Front body of a subsea servo, 600 a year. It keeps 5 MPa of seawater (7.5 proof) off a dry core and holds the shaft seal. Datum: front face centre; x, y, depth in mm.

- Outside 52 x 35; cover joint at depth 58.
- Core 42.6 x 20.1, corners R4.1, from the rear, stops at 14.7. Ahead of that: nose Ø17.98 x 2.4 at x 10; Ø4 dowel x 2 at x −17; M2.5 screws x 4.7 at (18.5, 7.2), (−18.5, −7.2).
- Shaft Ø8 at x 10; seal ring 8 x 10 x 2 with O-ring 10 x 1.8; pressed retainer Ø18.08 x 7.3, its Ø12.7 nose 0.7 long; turning hub Ø15, to depth 6.5.
- Cover: M2.5 x 4.7 at (0, ±15.25), (±23.75, ±15.25); Ø2 dowel, 6 deep, at (12, 15.25); O-ring cord 1.2.
- Brackets, M3: front (−13, 0), (−6, ±13), (−20, ±13); sides at depth 2.5, ±12 on broad, ±6.25 on narrow.

Pressure sets the walls. A 43 x 20.5 cavity clears the core by 0.2 all round and leaves 7.25 mm on the broad sides: 0.75 x 7.5 x (43/7.25)² = 198 MPa at proof, against 276 for 6061-T6. The narrow walls are 4.5.

It is milled from bar and hard anodised. Cavity, nose bore and cover groove are cut from the rear, with R4.25 corners for an 8 mm cutter. The groove is 0.95 deep, which squeezes the cord 21%.

The seal's gland, Ø12.9 x 2.2, opens to the front, so the seal can be changed with the case shut. Behind it a 1.4 mm wall with an Ø8.4 hole backs the ring against the sea. A 60 degree lead-in helps the O-ring enter.

All threads are blind, so no screw makes a leak path. The dowel's hole, Ø4.05, stops the core from turning about its nose.

The part in build123d (millimetres):

```python
"""Housing."""

import math
from build123d import *

WIDTH, HEIGHT = 52, 35
HOUSING_LENGTH = 58
EDGE_RADIUS, EDGE_BREAK, SEAM_BREAK = 1, 0.3, 0.15
OUTPUT_X = 10
LEAD_IN = 0.3
SEAL_LEAD_ANGLE = 60
PITCH = {2: 0.4, 2.5: 0.45, 3: 0.5, 4: 0.7}
DRILL_POINT = 140
MOUTH = 0.1
MOUNT_DEPTH, MOUNT_INSET = 6, 2.5
BROAD_PITCH, NARROW_PITCH = 24, 12.5
FRONT_CENTRE, FRONT_PITCH = -13, (14, 26)
FRONT_HOLES = [(FRONT_CENTRE, 0)] + [(FRONT_CENTRE + i * FRONT_PITCH[0] / 2, j * FRONT_PITCH[1] / 2) for i in (-1, 1) for j in (-1, 1)]
SCREW_INSET = 2.25
COVER_SCREWS = [(i * (WIDTH / 2 - SCREW_INSET), j * (HEIGHT / 2 - SCREW_INSET)) for j in (-1, 1) for i in (-j, 0, j)]
COVER_THREAD = 6
CAVITY, CAVITY_RADIUS = (43, 20.5), 4.25
GROOVE_LAND = 0.85
GROOVE_WIDTH = 1.6
GROOVE_DEPTH = 0.95
DOWEL = (2, 12)  # ISO 2338: diameter, length
KEY_AT = (12, HEIGHT / 2 - SCREW_INSET)
KEY_SEAT = 6
LIP_D = 8.4
RECESS_D, RECESS = 18, 7.8
GLAND_D, GLAND_FROM, GLAND_WIDTH, GLAND_LEAD_IN = 12.9, 8.5, 2.2, 0.4  # the groove of a rotary slipper ring: shaft + 4.9, 2.2 wide
GLAND_TO = GLAND_FROM + GLAND_WIDTH
NOSE_D, NOSE_BORE_AT, FLOOR = 18, 12.1, 14.7
PIN_LEAD_IN = 0.2
LEDGE = 0.25
PILOT_OVERRUN = 0.6
FLOOR_SCREWS = [(i * 18.5, i * 7.2) for i in (-1, 1)]
FLOOR_THREAD = 5.5
FLOOR_DOWEL_X = -17
FLOOR_DOWEL_HOLE = (4.05, 2.5)
UP = (Align.CENTER, Align.CENTER, Align.MIN)


def half_section(*points):
    """The half section of a round piece, from (diameter, z) corners."""
    with BuildSketch(Plane.XZ) as section:
        with BuildLine():
            Polyline(*[(d / 2, z) for d, z in points], close=True)
        make_face()
    return section.sketch


def point_length(d):
    return d / 2 / math.tan(math.radians(DRILL_POINT / 2))


def drilled_depth(size, depth):
    """Depth of a tap drill's full diameter under a blind thread."""
    return depth + 1.6 * PITCH[size]


def tapped(size, depth):
    """The room of a blind tapped hole, down from z = 0."""
    core, drilled = size - PITCH[size], drilled_depth(size, depth)
    with BuildPart() as hole:
        revolve(half_section((0, 0), (size + 2 * MOUTH, 0), (size, -MOUTH), (size, -depth), (core, -depth), (core, -drilled), (0, -drilled - point_length(core))), Axis.Z)
    return hole.part


def pilot_d(d):
    """The drill that goes before a pin's reamer."""
    return round(d) - 2 * LEDGE


def pin_seat(d, depth):
    """The room of a reamed seat, down from z = 0; the pin stops on the ledge that the drill leaves."""
    pilot, drilled = pilot_d(d), depth + PILOT_OVERRUN
    with BuildPart() as hole:
        revolve(half_section(
            (0, 0), (d + 2 * PIN_LEAD_IN, 0), (d, -PIN_LEAD_IN), (d, -depth), (pilot, -depth), (pilot, -drilled), (0, -drilled - point_length(pilot))), Axis.Z)
    return hole.part


def facing_back(z):
    """A face at z that looks toward the rear; its Y is the piece's -Y."""
    return Plane((0, 0, z), x_dir=(1, 0, 0), z_dir=(0, 0, -1))


def flipped(points):
    return [(x, -y) for x, y in points]


def side_faces(z):
    """The four long faces at z, each with the pitch of its two mounting holes."""
    broad = [(Plane((0, j * HEIGHT / 2, z), x_dir=(1, 0, 0), z_dir=(0, j, 0)), BROAD_PITCH) for j in (-1, 1)]
    narrow = [(Plane((i * WIDTH / 2, 0, z), x_dir=(0, 1, 0), z_dir=(i, 0, 0)), NARROW_PITCH) for i in (-1, 1)]
    return broad + narrow


def grown(size, radius, by):
    return size[0] + 2 * by, size[1] + 2 * by, radius + by


with BuildPart() as housing:
    with BuildSketch():
        RectangleRounded(WIDTH, HEIGHT, EDGE_RADIUS)
    extrude(amount=-HOUSING_LENGTH)
    chamfer(housing.edges().group_by(Axis.Z)[-1], EDGE_BREAK)
    chamfer(housing.edges().group_by(Axis.Z)[0], SEAM_BREAK)
    # Cavity for the core, and the face groove round it
    with BuildSketch(Plane.XY.offset(-HOUSING_LENGTH)):
        RectangleRounded(*CAVITY, CAVITY_RADIUS)
    extrude(amount=HOUSING_LENGTH - FLOOR, mode=Mode.SUBTRACT)
    chamfer(housing.faces().sort_by(Axis.Z)[0].inner_wires().edges(), LEAD_IN)
    with BuildSketch(Plane.XY.offset(-HOUSING_LENGTH)):
        RectangleRounded(*grown(CAVITY, CAVITY_RADIUS, GROOVE_LAND + GROOVE_WIDTH))
        RectangleRounded(*grown(CAVITY, CAVITY_RADIUS, GROOVE_LAND), mode=Mode.SUBTRACT)
    extrude(amount=GROOVE_DEPTH, mode=Mode.SUBTRACT)
    # Recess for hub and retainer, seal gland, the wall behind it, and the bore that centres the core
    shaft_bore = half_section(
        (0, 0), (RECESS_D + 2 * LEAD_IN, 0), (RECESS_D, -LEAD_IN), (RECESS_D, -RECESS), (GLAND_D + 2 * GLAND_LEAD_IN, -RECESS),
        (GLAND_D, -RECESS - GLAND_LEAD_IN / math.tan(math.radians(SEAL_LEAD_ANGLE / 2))), (GLAND_D, -GLAND_TO), (LIP_D, -GLAND_TO),
        (LIP_D, -NOSE_BORE_AT), (NOSE_D, -NOSE_BORE_AT), (NOSE_D, -FLOOR), (0, -FLOOR))
    revolve(shaft_bore.moved(Location((OUTPUT_X, 0))), Axis((OUTPUT_X, 0, 0), (0, 0, 1)), mode=Mode.SUBTRACT)
    # Holes for the dowels of core and cover
    with Locations((FLOOR_DOWEL_X, 0, -FLOOR)):
        Cylinder(FLOOR_DOWEL_HOLE[0] / 2, FLOOR_DOWEL_HOLE[1], align=UP, mode=Mode.SUBTRACT)
    with Locations(facing_back(-HOUSING_LENGTH)), Locations(*flipped([KEY_AT])):
        add(pin_seat(DOWEL[0], KEY_SEAT), mode=Mode.SUBTRACT)
    # Blind threads: core, cover, and the user's brackets
    with Locations(facing_back(-FLOOR)), Locations(*flipped(FLOOR_SCREWS)):
        add(tapped(2.5, FLOOR_THREAD), mode=Mode.SUBTRACT)
    with Locations(facing_back(-HOUSING_LENGTH)), Locations(*COVER_SCREWS):
        add(tapped(2.5, COVER_THREAD), mode=Mode.SUBTRACT)
    with Locations(*FRONT_HOLES):
        add(tapped(3, MOUNT_DEPTH), mode=Mode.SUBTRACT)
    for face, pitch in side_faces(-MOUNT_INSET):
        with Locations(face), GridLocations(pitch, 0, 2, 1):
            add(tapped(3, MOUNT_DEPTH), mode=Mode.SUBTRACT)

result = housing.part
```
